Cables rise through the middle of a robot's slewing joint, which is full of oil and has a fast-turning sleeve. This part keeps cables and oil apart. It turns with the frame above.

Heights are measured down from the mouth of the frame's bore:
- Frame: bore 50 mm, 17 mm long, with a 0.5 mm chamfer at its mouth, entered from below; it must hold the part and seal.
- From 1 to 185 mm down, a sleeve of 53 mm bore spins at about 1,100 rpm.
- From 185 to 201 mm down, the reducer's carrier has a 51 mm bore. It turns with the frame, and oil must not pass here. The part may not project below it.
- At the top, a rubber plug holds two cables, 21 and 16 mm across, side by side, with 3 mm of rubber between them and at least 2 mm outside.

Yearly need: 1,500.

The two cables with their rubber set the bore: 21 + 16 + 3 between and 5 outside make 45 mm. The spinning sleeve limits the outside. Drawn S235 tube of 50.8 mm fits between, with 2.9 mm of wall and 1.1 mm of air to the sleeve, so the long middle stays as drawn and only the ends are turned.

The top 16 mm is turned to 50.09 mm and pressed into the frame's 50 mm bore from below. The step to 50.8 mm stops it on the mouth's chamfer, about 0.1 mm in, which fixes its height.

The bottom is turned to 50 mm over 18 mm, with a groove 2.8 mm wide and 48 mm across, 8 mm from the end. In the carrier's 51 mm bore that leaves 1.5 mm for a 2 mm O-ring. Nothing slides there, so a plain O-ring is enough.

For the groove alone, 12 mm of turned end would do, but the carrier's bore is 16 mm long. The other 4 mm would hold tube as drawn, with only 0.1 mm of air all round, and drawn tube of this size may be 0.2 mm over its diameter, so it could jam in the carrier. At 18 mm, the turned end reaches 2 mm past the bore and has 0.5 mm of air all round.

Both ends of the bore have 1.2 mm chamfers. Total length is 217 mm.

The part in build123d (millimetres):

```python
"""Cable tube, upright along z. Heights run up from the robot's floor; the mouth of the frame's bore, from which the brief measures down, lies at z = 277."""

import math
from collections import namedtuple
from build123d import *

STOCK = 3
LEAD = 0.5
PRESS = 0.03
DOWEL_PLAY, DOWEL_TRAVEL = 0.02, 1.5  # room of a dowel that only clocks, across its slot and along it
PITCH = {3: 0.5, 4: 0.7, 5: 0.8, 6: 1, 8: 1.25, 10: 1.5, 12: 1.75, 16: 2}
TAP_DRILL = {3: 2.5, 4: 3.3, 5: 4.2, 6: 5, 8: 6.8, 10: 8.5, 12: 10.2}
Ring = namedtuple("Ring", "bore outside width")
BEARING_6812 = Ring(60, 78, 10)
GLAND_WIDTH = 2.8
GLAND_DEPTH = 1.5
WAYS = {"+X": Vector(1, 0, 0), "+Y": Vector(0, 1, 0), "+Z": Vector(0, 0, 1),
        "-X": Vector(-1, 0, 0), "-Y": Vector(0, -1, 0), "-Z": Vector(0, 0, -1)}
ACROSS = {"X": "+Y", "Y": "+X", "Z": "+X"}
ORIGIN = (0, 0, 0)


def seat(way, at=ORIGIN, turn=0):
    """The place of a round piece whose z points that way."""
    return Plane(at, WAYS[ACROSS[way[1]]], WAYS[way]).location * Rot(0, 0, turn)


def level(axis, at):
    """The sketch plane across an axis; its coordinates are (y, z), (x, z) or (x, y)."""
    return {"X": Plane.YZ.offset(at), "Y": Plane.XZ.offset(-at), "Z": Plane.XY.offset(at)}[axis]


def spots(axis, at, points):
    return [tuple(level(axis, at).from_local_coords(p[:2])) for p in points]


def polar(radius, angle, centre=(0, 0)):
    return (centre[0] + radius * math.cos(math.radians(angle)), centre[1] + radius * math.sin(math.radians(angle)))


def circle_of(diameter, count, start=0, centre=(0, 0)):
    return [polar(diameter / 2, start + 360 * k / count, centre) for k in range(count)]


def box_of(u0, u1, v0, v1):
    return [(u0, v0), (u1, v0), (u1, v1), (u0, v1)]


def about(centre, width, height):
    return box_of(centre[0] - width / 2, centre[0] + width / 2, centre[1] - height / 2, centre[1] + height / 2)


def corners(points, radius=0):
    """Each corner of a polygon as (start, middle, end) of its round, or as one point. A third number is a corner's own radius."""
    out = []
    for k, p in enumerate(points):
        here, r = Vector(p[:2]), p[2] if len(p) > 2 else radius
        back, on = ((Vector(q[:2]) - here).normalized() for q in (points[k - 1], points[(k + 1) % len(points)]))
        half = math.radians(back.get_angle(on)) / 2
        out.append((here + back * r / math.tan(half), here + (back + on).normalized() * (r / math.sin(half) - r), here + on * r / math.tan(half)) if r else (here,))
    return out


def outline(points, radius=0):
    """A sketch face: a polygon with rounded corners."""
    rounds, edges = corners(points, radius), []
    for here, after in zip(rounds, rounds[1:] + rounds[:1]):
        if len(here) == 3:
            edges.append(Edge.make_three_point_arc(*here))
        if (after[0] - here[-1]).length > 1e-6:
            edges.append(Edge.make_line(here[-1], after[0]))
    return Face(Wire(edges))


def inset(points, by, radius=0):
    """The polygon with each side moved inward; its rounds stay concentric."""
    sense = math.copysign(1, sum(a[0] * b[1] - a[1] * b[0] for a, b in zip(points, points[1:] + points[:1])))
    out = []
    for k, p in enumerate(points):
        here, r = Vector(p[:2]), p[2] if len(p) > 2 else radius
        a, b = (here - Vector(points[k - 1][:2])).normalized(), (Vector(points[(k + 1) % len(points)][:2]) - here).normalized()
        moved = here + Vector(-a.Y - b.Y, a.X + b.X) * (sense * by / (1 + a.dot(b)))
        out.append((moved.X, moved.Y, r and max(r - by * math.copysign(1, sense * a.cross(b).Z), 0.5)))
    return out


def faceted(axis, sections, radius=0):
    """A body with flat facets through polygons (place along the axis, points)."""
    return Solid.make_loft([level(axis, at) * outline(points, radius).outer_wire() for at, points in sections], ruled=True)


def slab(axis, points, start, end, radius=0, draft=0, edge=0):
    """A polygon drawn out along an axis; it narrows by the draft, and edge rounds its far rim."""
    if draft:
        solid = faceted(axis, [(start, points), (end, inset(points, abs(end - start) * math.tan(math.radians(draft)), radius))], radius)
    else:
        solid = Solid.extrude(level(axis, start) * outline(points, radius), WAYS["+" + axis] * (end - start))
    far = solid.faces().sort_by(Axis(ORIGIN, WAYS["+" + axis] * (end - start)))[-1]
    return solid.fillet(edge, far.edges()) if edge else solid


def barrel(profile, way="+Z", at=ORIGIN):
    """A closed profile of (radius, height) or (radius, height, round), revolved."""
    return seat(way, at) * Solid.revolve(Plane.XZ * outline(profile), 360, Axis.Z)


def rod(diameter, start, end, way="+Z", at=ORIGIN, draft=0, edge=0):
    tip = diameter / 2 - abs(end - start) * math.tan(math.radians(draft))
    return barrel([(0, start), (diameter / 2, start), (tip, end, edge), (0, end)], way, at)


def steps(start, *lands, hole=False, lead=LEAD):
    """The (radius, height) line of a turned face from (diameter, up to) lands; each outside corner is chamfered, but steps of up to 1.5 times the lead stay sharp."""
    sign, line, z = -1 if hole else 1, [], start
    radii = [-sign * 1e3, *(d / 2 for d, _ in lands), -sign * 1e3]
    for k, (d, end) in enumerate(lands):
        r = d / 2
        line += [(r - sign * lead, z), (r, z + lead)] if sign * (r - radii[k]) > lead * 1.5 else [(r, z)]
        line += [(r, end - lead), (r - sign * lead, end)] if sign * (r - radii[k + 2]) > lead * 1.5 else [(r, end)]
        z = end
    return line


Turned = namedtuple("Turned", "outside inside cuts", defaults=((), ()))


def half_section(piece):
    inside = piece.inside or [(0, piece.outside[0][1]), (0, piece.outside[-1][1])]
    return outline([*piece.outside, *inside[::-1]])


Facing = namedtuple("Facing", "way at points above", defaults=(STOCK + 3,))
Bore = namedtuple("Bore", "way at points d depth cored lead above", defaults=(0, LEAD, 0))
Spotface = namedtuple("Spotface", "way at points d above")
Drill = namedtuple("Drill", "way at points d depth sink", defaults=(0,))
Tap = namedtuple("Tap", "way at points d depth through", defaults=(0,))
Pocket = namedtuple("Pocket", "way at points radius above")
Gland = namedtuple("Gland", "way at points d length", defaults=(0,))
Thread = namedtuple("Thread", "way at points d depth pitch")  # a fine thread in the mouth of a bore
Keyseat = namedtuple("Keyseat", "way at points key")
DowelSlot = namedtuple("DowelSlot", "way at point d depth toward")  # it points toward the pilot or dowel that locates the piece


def drilled_depth(cut):
    """How deep the full diameter of the pilot drill goes under a tap or reamer."""
    if isinstance(cut, Tap):
        return cut.through or cut.depth + 3 * PITCH[cut.d]
    return cut.depth + (0 if cut.through else 1)


def stadium(d, length):
    return outline(about((0, 0), length + d, d), d / 2) if length else Face(Wire.make_circle(d / 2))


def slot_plan(cut):
    """The corners of a dowel's slot, with their rounds."""
    r, angle = (cut.d + DOWEL_PLAY) / 2, math.degrees(math.atan2(cut.toward[1] - cut.point[1], cut.toward[0] - cut.point[0]))
    return [(*polar(v, angle + 90, polar(u, angle, cut.point)), r) for u, v in about((0, 0), 2 * r + DOWEL_TRAVEL, 2 * r)]


def cutter(cut):
    """What one feature removes, drawn with its face at z = 0."""
    if isinstance(cut, Gland):
        return Solid.extrude(Face(stadium(cut.d + GLAND_WIDTH, cut.length).outer_wire(), [stadium(cut.d - GLAND_WIDTH, cut.length).outer_wire()]), (0, 0, -GLAND_DEPTH))
    if isinstance(cut, Keyseat):
        return slab("Z", about((0, 0), cut.key.width, cut.key.length), -cut.key.sunk, 1, cut.key.width / 2)
    r = cut.d / 2
    if isinstance(cut, Spotface):
        return rod(cut.d, 0, cut.above)
    if isinstance(cut, Thread):
        return rod(cut.d, -cut.depth, 0)
    if isinstance(cut, Bore):
        mouth = [(r, -cut.lead), (r + cut.lead, 0)] if cut.lead else [(r, cut.above)]
        return barrel([(0, -cut.depth), (r, -cut.depth), *mouth, (0, mouth[-1][1])])
    if isinstance(cut, Drill):
        return barrel([(0, -cut.depth), (r, -cut.depth), *([(r, r - cut.sink / 2), (cut.sink / 2, 0)] if cut.sink else [(r, 0)]), (0, 0)])
    pilot, deep = (TAP_DRILL[cut.d] if isinstance(cut, Tap) else cut.d - 0.2) / 2, drilled_depth(cut)
    if deep == cut.depth:
        return rod(cut.d, -deep, 0)
    point = 0 if cut.through else pilot * math.tan(math.radians(20))
    return barrel([(0, -deep - point), (pilot, -deep), (pilot, -cut.depth), (r, -cut.depth), (r, 0), (0, 0)])


def machine(cuts):
    """Takes a list of machined features off the part that is being built."""
    chips = []
    for cut in cuts:
        axis, out = cut.way[1], int(cut.way[0] + "1")
        if isinstance(cut, (Facing, Pocket)):
            chips.append(slab(axis, cut.points, cut.at, cut.at + out * cut.above, cut.radius if isinstance(cut, Pocket) else 0))
        elif isinstance(cut, DowelSlot):
            chips.append(slab(axis, slot_plan(cut), cut.at, cut.at - out * cut.depth))
        else:
            tool = cutter(cut)
            chips += [seat(cut.way, p) * tool for p in spots(axis, cut.at, cut.points)]
    if chips:
        add(chips, mode=Mode.SUBTRACT)


Reducer = namedtuple("Reducer", "flange_d flange spigot_d spigot body_d body carrier_d output case_screw case_holes out_screw out_holes")
REDUCER_1 = Reducer(250, 22, 205, 27, 215, 14, 186, 45, 10, circle_of(233, 14), 10, circle_of(166, 12, 15))
CEILING_Z = 112
NECK_TOP = 290
TOP_BEARING_Z = 266
CABLE_TUBE_D, CABLE_TUBE_BORE, CABLE_TUBE_TOP = 50, 45, NECK_TOP + 3
CABLE_TUBE_SEAT = TOP_BEARING_Z + BEARING_6812.width + 1  # the mouth of the frame's bore, at which the tube's shoulder stops
CABLE_TUBE_Z = CEILING_Z - REDUCER_1.flange - REDUCER_1.body
TUBE_RING_Z, TUBE_RING_D = CABLE_TUBE_Z + 8, CABLE_TUBE_D + 1 - 2 * GLAND_DEPTH
CABLE_TUBE = Turned(
    steps(CABLE_TUBE_Z, (CABLE_TUBE_D, TUBE_RING_Z - GLAND_WIDTH / 2), (TUBE_RING_D, TUBE_RING_Z + GLAND_WIDTH / 2), (CABLE_TUBE_D, CABLE_TUBE_Z + 18),  # 2 past the carrier's bore, in which tube as drawn could jam
          (CABLE_TUBE_D + 0.8, CABLE_TUBE_SEAT), (CABLE_TUBE_D + 3 * PRESS, CABLE_TUBE_TOP), lead=0.3),
    steps(CABLE_TUBE_Z, (CABLE_TUBE_BORE, CABLE_TUBE_TOP), hole=True, lead=1.2))
piece = CABLE_TUBE

with BuildPart() as part:
    with BuildSketch(Plane.XZ):
        add(half_section(piece))
    revolve(axis=Axis.Z)
    machine(piece.cuts)

result = part.part
```
